A drone's flight controller must float on soft mounts, away from the rotors' vibration. This part carries it.
- Controller: 100 g, up to 50 × 45 mm, held by a 20 mm strap across its length.
- Mounts: four silicone balls at (±40.5, ±25) mm from the centre. Each buttons in by a neck of 6.5 mm diameter and 1.5 mm length, between a 7.5 mm shoulder and a 10 mm cap.
- Below, a circuit board lies 7 mm away, with parts up to 3.6 mm high.
- Four posts, 5 mm across, stand at (±59, ±27) mm, and the part must not touch them as it moves.
- Wires pass up from the board.
- Dry outdoor use; 300 a year.

The necks are 1.5 mm long, so the tray is 1.5 mm sheet. Phenolic laminate is light and insulates, which matters 7 mm above a live board. Routing cuts the whole shape.

The middle is 74 × 52 mm, 24 mm longer and 7 mm wider than the controller. Only the corners need to reach the mounts, so each has a round lobe of 5.5 mm radius with a 6.5 mm hole. That leaves a rim of 2.25 mm round the neck. The lobes end 46 mm from the centre, and the posts begin at about 56 mm, so the tray can sway freely.

Two slots of 22 × 5 mm, 29 mm either side of the centre, take the 20 mm strap just outside the controller's ends. Six openings of 11 × 8 mm save some weight, but let wires through only beside a smaller controller: they reach 22.5 mm along and 21 mm across from the centre, and the largest controller covers 25 and 22.5 mm. Its wires go up past the tray's long edges, between the lobes, with enough slack to let the tray float.

The model, in CadQuery:

```python
"""Tray."""

import cadquery as cq

SHEET_T = 1.5
CORNERS = [(-1, -1), (1, -1), (1, 1), (-1, 1)]
DAMPER_AT = (40.5, 25)
DAMPER_NECK = 6.5
TRAY_SIZE, TRAY_LOBE = (74, 52), 5.5
TRAY_SLOT_X, TRAY_SLOT = 29, (22, 5)
TRAY_HOLE_PITCH, TRAY_HOLE = (17, 34), (11, 8)


def four(at):
    return [(sx * at[0], sy * at[1]) for sx, sy in CORNERS]


def on_outline(point, size):
    return min(abs(abs(point.x) - size[0] / 2), abs(abs(point.y) - size[1] / 2)) < 1e-4


def lobed(size, lobe):
    """A rectangle with a lobe and a hole for a damper at each corner."""
    return (
        cq.Workplane("XY")
        .rect(*size)
        .extrude(SHEET_T)
        .pushPoints(four(DAMPER_AT))
        .circle(lobe)
        .extrude(SHEET_T)
        .edges("|Z")
        .filter(lambda e: on_outline(e.Center(), size))
        .fillet(3)
        .pushPoints(four(DAMPER_AT))
        .circle(DAMPER_NECK / 2)
        .cutThruAll()
    )


tray = (
    lobed(TRAY_SIZE, TRAY_LOBE)
    .pushPoints([(-TRAY_SLOT_X, 0), (TRAY_SLOT_X, 0)])
    .slot2D(*TRAY_SLOT, angle=90)
    .cutThruAll()
    .rarray(*TRAY_HOLE_PITCH, 3, 2)
    .slot2D(*TRAY_HOLE)
    .cutThruAll()
)

result = tray
```
